- Holds a small propeller motor ahead of a foam wing's leading edge.
- Datum: the motor's axis at the mount's flat front face; the wing's chord plane runs through the axis.
- Wing: leading edge 14.4 mm aft; chord 114 mm; about 11 mm thick above the chord plane and 5.6 mm below.
- A metal motor carrier, 1.5 mm thick, lies on the front face. It has four 2 mm holes, 10.6 mm to each side and 6.7 mm above and below the axis, for 1.7 x 7 mm tapping screws.
- The motor's plug, 12 x 5.2 mm, must pass through from the front. Behind the leading edge it runs into a well in the wing's underside, 14 mm wide, which ends 34 mm aft and reaches up to 0.5 mm above the chord plane. Its wires then enter a groove under the wing that starts 24.6 mm aft and must stay open.
- Thrust 1.4 N; torque 0.025 N m at peak; the motor gets warm.
- Knocks in landings, -10 to 45 °C.
- 10,000 a year for the left wing.

Landing knocks and a warm motor point to polycarbonate, moulded with 1.2 mm walls.

The plug measures at most 13.1 mm across its corners, so the body is an open tube, 20 mm outside with a 17.6 mm bore. That leaves no material near the axis for screws. Four posts, 3.8 mm thick, stand outside the tube instead, tied to it by ribs. Their 1.45 mm pilot holes are 6.5 mm deep, and the screws reach 5.5 mm into them.

Behind the tube a saddle wraps the leading edge and spreads the load over the foam. It is about 40 mm wide in front and reaches 47 mm aft above the wing. Below, it stops at 22 mm, ahead of the wire groove. At the leading edge it sinks 0.85 mm into the wing, so only 0.35 mm stands proud there. Two slots of 13 x 2.2 mm on top let air through. The saddle opens slightly aft, by 0.02 mm per mm, so that it leaves its core; its upper rear edge, 32.6 mm behind the leading edge, therefore stands 1 mm proud.

CAD program (build123d, mm):

```python
"""Motor mount left."""

import functools
import math
from bisect import bisect
from build123d import *

EDGE = 3  # trailing edges are thick enough for the beads to fill them
WING_ROWS = [(26, 137.7, 262.2, 12.5, 6, 1), (44, 139.1, 261.4, 12.4, 5.9, 1), (62, 140.5, 260.7, 11.5, 5.6, 0),
             (112, 144.4, 258.5, 10.7, 5.1, 0), (196, 151, 255, 9.6, 4.4, 0), (340, 162.2, 248.9, 7.7, 3.2, 0)]
DRAFT = 1
MOTOR_X, FIREWALL_Y = 111.5, 130
NACELLE_D, MOUNT_WALL, SADDLE_SUNK, SADDLE_FLARE = 20, 1.2, 0.85, 0.02
SADDLE_PLAN = [(20, 8), (18.7, 31), (13.2, 47)]  # from the firewall
SADDLE_CHIN = 22  # its length under the wing, which leaves the wire groove open
DIMPLE_X, DIMPLE_Y, DIMPLE_D, DIMPLE_DEPTH = 12.4, 37, 2.6, 0.3
POST_X, POST_Z, POST_D, POST_PILOT, POST_DEPTH = 10.6, 6.7, 3.8, 1.45, 6.5
VENT_X, VENT_Y, VENT_L, VENT_W = 3.8, 14.5, 13, 2.2


def tan(degrees):
    return math.tan(math.radians(degrees))


def between(rows, at):
    """The row at that station, on curves that pass through the rows and never overshoot them."""
    rates = [[(v - u) / (b[0] - a[0]) for u, v in zip(a, b)] for a, b in zip(rows, rows[1:])]
    slopes = [rates[0], *([2 * p * q / (p + q) if p * q > 0 else 0 for p, q in zip(a, b)] for a, b in zip(rates, rates[1:])), rates[-1]]
    k = min(max(bisect([r[0] for r in rows], at) - 1, 0), len(rows) - 2)
    h = rows[k + 1][0] - rows[k][0]
    t = (at - rows[k][0]) / h
    return [(1 + 2 * t) * (1 - t) ** 2 * a + t * (1 - t) ** 2 * h * p + t * t * (3 - 2 * t) * b + t * t * (t - 1) * h * q
            for a, b, p, q in zip(rows[k], rows[k + 1], slopes[k], slopes[k + 1])]


def closed_spline(points, corners=()):
    """A smooth curve through the points, closed by straight lines through the corners."""
    back = [points[-1], *corners, points[0]]
    curve = Edge.make_spline([Vector(p) for p in points], parameters=list(range(len(points))))
    return Wire([curve, *(Edge.make_line(a, b) for a, b in zip(back, back[1:]))])


def prism(plane, outline, length, taper=0):
    """A polygon on the plane, extruded along the plane's normal."""
    face = plane * Face(Wire.make_polygon(outline))
    if face.normal_at().dot(plane.z_dir) < 0:
        face = plane * Face(Wire.make_polygon(outline[::-1]))
    return Solid.extrude_taper(face, plane.z_dir * length, taper) if taper else Solid.extrude(face, plane.z_dir * length)


def pin(start, way, d, length, taper=0):
    """A round bar from start along way, narrowing by the taper."""
    plane = Plane(start, z_dir=way)
    return Solid.make_cone(d / 2, d / 2 - length * tan(taper), length, plane) if taper else Solid.make_cylinder(d / 2, length, plane)


def both_sides(plan, grow=0):
    """The whole outline of a plan whose left side is listed from front to rear."""
    left = [(x + grow, y + grow * ((k == len(plan) - 1) - (k == 0))) for k, (x, y) in enumerate(plan)]
    return left + [(-x, y) for x, y in left[::-1]]


def thickness_share(u):
    """The NACA four-digit thickness at that share of the chord; 1 at its greatest."""
    return 10 * (0.2969 * math.sqrt(u) - 0.126 * u - 0.3516 * u ** 2 + 0.2843 * u ** 3 - 0.1036 * u ** 4)


def airfoil(row, reach=1, grow=0):
    """Points (y, z) from the upper trailing edge round the nose to the lower one."""
    _, front, rear, above, below, fairing = row
    points = []
    for k in range(-14, 15):
        u = reach * (1 - math.cos(k * math.pi / 14 * 0.8)) / (1 - math.cos(math.pi * 0.8))
        height = thickness_share(u)
        if k < 0 and u > 0.3:
            height += fairing * max(1 - ((u - 0.3) / 0.7) ** 9 - 0.17 * (u - 0.3) - height, 0)
        points.append((front + u * (rear - front), above * height + u * EDGE / 2 if k < 0 else -below * height - u * EDGE / 2))
    if not grow:
        return points
    ways = [Vector(b[0] - a[0], b[1] - a[1]).normalized() for a, b in zip([points[0], *points], [*points[1:], points[-1]])]
    return [(y + grow * w.Y, z - grow * w.X) for (y, z), w in zip(points, ways)]


@functools.cache
def saddle_form(grow):
    """The wing's nose beside the motor, grown by so much and opening aft for draft, from the firewall's centre."""
    wires = []
    for x in (-23, 23):
        row = between(WING_ROWS, MOTOR_X + x)
        points = [(x, y - FIREWALL_Y, z + math.copysign(SADDLE_FLARE * max(y - row[1], 0), z)) for y, z in airfoil(row, 0.33, grow)]
        wires.append(closed_spline(points, [(x, 80, p[2] + math.copysign(1, p[2])) for p in (points[-1], points[0])]))
    return Solid.make_loft(wires, ruled=True)


def saddle_room(grow=0, top=15):
    """The space that the mount keeps to, seen from above and from the side."""
    plan = prism(Plane.XY.offset(-16), both_sides([(SADDLE_PLAN[0][0] + 0.5, -4), *SADDLE_PLAN], grow), top + 17)
    chin = SADDLE_CHIN + grow
    return plan & prism(Plane.YZ.offset(-25), [(-3, -14), (chin, -12), (chin, 0), (60, 0), (60, top), (-3, top)], 50)


POSTS = [(a * POST_X, b * POST_Z) for a in (-1, 1) for b in (-1, 1)]


def mount_vents():
    with BuildPart() as vents:
        with BuildSketch(Plane.XY.offset(6.5)):
            with Locations((-VENT_X, VENT_Y), (VENT_X, VENT_Y)):
                SlotOverall(VENT_L, VENT_W, rotation=90)
        extrude(amount=25, taper=-DRAFT)
    return vents.part


def mount_dimples():
    dimples = []
    for x in (-DIMPLE_X, DIMPLE_X):
        crossings = saddle_form(MOUNT_WALL - SADDLE_SUNK).find_intersection_points(Axis((x, DIMPLE_Y, 0), (0, 0, 1)))
        dimples.append(pin((x, DIMPLE_Y, max(p.Z for p, _ in crossings) - DIMPLE_DEPTH), (0, 0, 1), DIMPLE_D, 25, -DRAFT))
    return dimples


def nacelle_bore():
    return pin((0, 0, 0), (0, 1, 0), NACELLE_D - 2 * MOUNT_WALL, 60, -DRAFT * 0.6)


@functools.cache
def mount_outside():
    """Saddle, nacelle and screw posts, before the room for the wing is taken out."""
    length = SADDLE_PLAN[-1][1] - 6
    with BuildPart() as mount:
        add(saddle_form(MOUNT_WALL - SADDLE_SUNK))
        add(pin((0, 0, 0), (0, 1, 0), NACELLE_D, length, -DRAFT * 0.6))
        for x, z in POSTS:
            add(pin((x, 0, z), (0, 1, 0), POST_D, length, -DRAFT * 0.6))
            with BuildSketch(Plane.XZ):
                with Locations((0.85 * x, 0.85 * z)):
                    Rectangle(3, MOUNT_WALL + 0.5, rotation=math.degrees(math.atan2(z, x)))
            extrude(amount=-length, taper=-DRAFT * 0.6)
        add([pin((x, 0, z), (0, 1, 0), POST_PILOT, POST_DEPTH, DRAFT * 0.6) for x, z in POSTS], mode=Mode.SUBTRACT)
    return mount.part


with BuildPart() as mount:
    add(mount_outside())
    add(saddle_room(), mode=Mode.INTERSECT)
    add(saddle_form(-SADDLE_SUNK), mode=Mode.SUBTRACT)
    add(nacelle_bore(), mode=Mode.SUBTRACT)
    add(mount_vents(), mode=Mode.SUBTRACT)
    add(mount_dimples(), mode=Mode.SUBTRACT)

result = mount.part
```
